- Presses 1.75 mm filament against a driven wheel and helps to push it.
- Datum: the filament's centre, x along the wheel's axis.
- Lever cheeks at x −2.6 and 11.8.
- Axle 3 mm, hardened, with two needle cages, each 5 mm outside and 7 mm long, running straight in the wheel.
- Driven wheel 9.1 mm away, on filament: a gripping band at the filament, and a coupling ring at x 7 to 11 with 18 teeth, module 0.5, 20°, shift 0.1. Both wheels must turn at the same speed.
- Each wheel sinks 0.125 mm into the filament.
- Loads: pinch 60 N; up to 52 N of push.
- Dust from abrasive filaments.
- Tooth cutting: straight teeth only.
- Needed: 2,000 a year.

The needles run directly in the bore, so the wheel is its own bearing race. That calls for 100Cr6, hardened through and ground to 5.01 mm after hardening. The same hardness protects the teeth from abrasive filament.

The wheel is 14 mm long, which takes both cages end to end and leaves 0.2 mm to each cheek. An equal ring of 18 teeth couples it to the driven wheel at 1:1. With no filament in, these teeth bottom at 8.98 mm centres, and the gripping bands stay more than 1 mm apart.

The gripping band is 3.6 mm wide, with 24 teeth of module 0.3. Its groove has a 4 mm radius and is 0.1 mm deep, since a deeper one would cut away the straight teeth. It measures 7.6 mm across the bottom, which gives the 0.125 mm bite at 9.1 mm centres. The neck is 6.4 mm, below the tooth roots, and leaves a 0.7 mm wall round the needles.

The model, in FreeCAD:

```python
"""Idler wheel. Its axis is z, which runs the way of the brief's x; the filament's centre, x 0 there, is at z 9 here."""

import math
import FreeCAD as App
import Part
from FreeCAD import Vector

PATH_X = 9
SYNC_MODULE, SYNC_TEETH, SYNC_SHIFT, SYNC_W, SYNC_BACKLASH = 0.5, 18, 0.1, 4, 0.06  # shifted to mesh on 1.75 filament, and still in mesh on 2.0
GRIP_MODULE, GRIP_TEETH, GRIP_W, GRIP_BACKLASH = 0.3, 24, 3.6, 0.18  # cut thin, so that they come to a point
GROOVE_D, GROOVE_R = 7.6, 4  # a wide, shallow groove leaves the hobbed teeth a land of only 0.12 under the filament
NECK_D, WHEEL_L, WHEEL_END = 6.4, 14, 0.6  # plain ends run against the lever's cheeks
GRIP_X = PATH_X - GRIP_W / 2
WHEEL_X = GRIP_X - WHEEL_END
SYNC_X = WHEEL_X + WHEEL_L - WHEEL_END - SYNC_W
CAGE_D = 5
RACE_D = CAGE_D + 0.01  # K3x5x7 needle cages run in a G6 bore, on an axle that is not over 3.000


def involute(z, module, teeth, backlash, shift=0):
    """Outline of a spur gear of 20 degrees, with a tooth on +x."""
    pressure, pitch = math.radians(20), module * teeth / 2
    base, root, tip = pitch * math.cos(pressure), pitch + (shift - 1.25) * module, pitch + (shift + 1) * module
    start = max(base, root)

    def flank(r, tooth, side):
        roll = math.acos(min(base / r, 1))
        half = ((math.pi / 2 + 2 * shift * math.tan(pressure)) * module - backlash) / (2 * pitch) + math.tan(pressure) - pressure - math.tan(roll) + roll
        angle = 2 * math.pi * tooth / teeth + side * half
        return Vector(r * math.cos(angle), r * math.sin(angle), z)

    outline = []
    for k in range(teeth):
        if root < base:
            outline.append(Part.LineSegment(flank(root, k, -1), flank(base, k, -1)))
        outline += [
            Part.Arc(flank(start, k, -1), flank(pitch, k, -1), flank(tip, k, -1)),
            Part.Arc(flank(tip, k, -1), flank(tip, k, 0), flank(tip, k, 1)),
            Part.Arc(flank(tip, k, 1), flank(pitch, k, 1), flank(start, k, 1)),
        ]
        if root < base:
            outline.append(Part.LineSegment(flank(base, k, 1), flank(root, k, 1)))
        outline.append(Part.Arc(flank(root, k, 1), flank(root, k + 0.5, 0), flank(root, k + 1, -1)))
    return Part.Wire([curve.toShape() for curve in outline])


def feed_wheel():
    """What the drive and idler wheels share: a band of fine teeth with the filament's groove, a neck and the synchronising teeth."""
    grip = Part.Face(involute(GRIP_X, GRIP_MODULE, GRIP_TEETH, GRIP_BACKLASH)).extrude(Vector(0, 0, GRIP_W))
    groove = Part.makeTorus(GROOVE_D / 2 + GROOVE_R, GROOVE_R, Vector(0, 0, PATH_X))
    groove = groove.rotated(Vector(0, 0, 0), Vector(0, 0, 1), 180 / GRIP_TEETH)  # the seam lies between two teeth
    neck = Part.makeCylinder(NECK_D / 2, WHEEL_L, Vector(0, 0, WHEEL_X))
    sync = Part.Face(involute(SYNC_X, SYNC_MODULE, SYNC_TEETH, SYNC_BACKLASH, SYNC_SHIFT)).extrude(Vector(0, 0, SYNC_W))
    return grip.cut(groove).fuse(neck).fuse(sync)


result = feed_wheel().cut(Part.makeCylinder(RACE_D / 2, WHEEL_L, Vector(0, 0, WHEEL_X)))
Part.show(result)
```
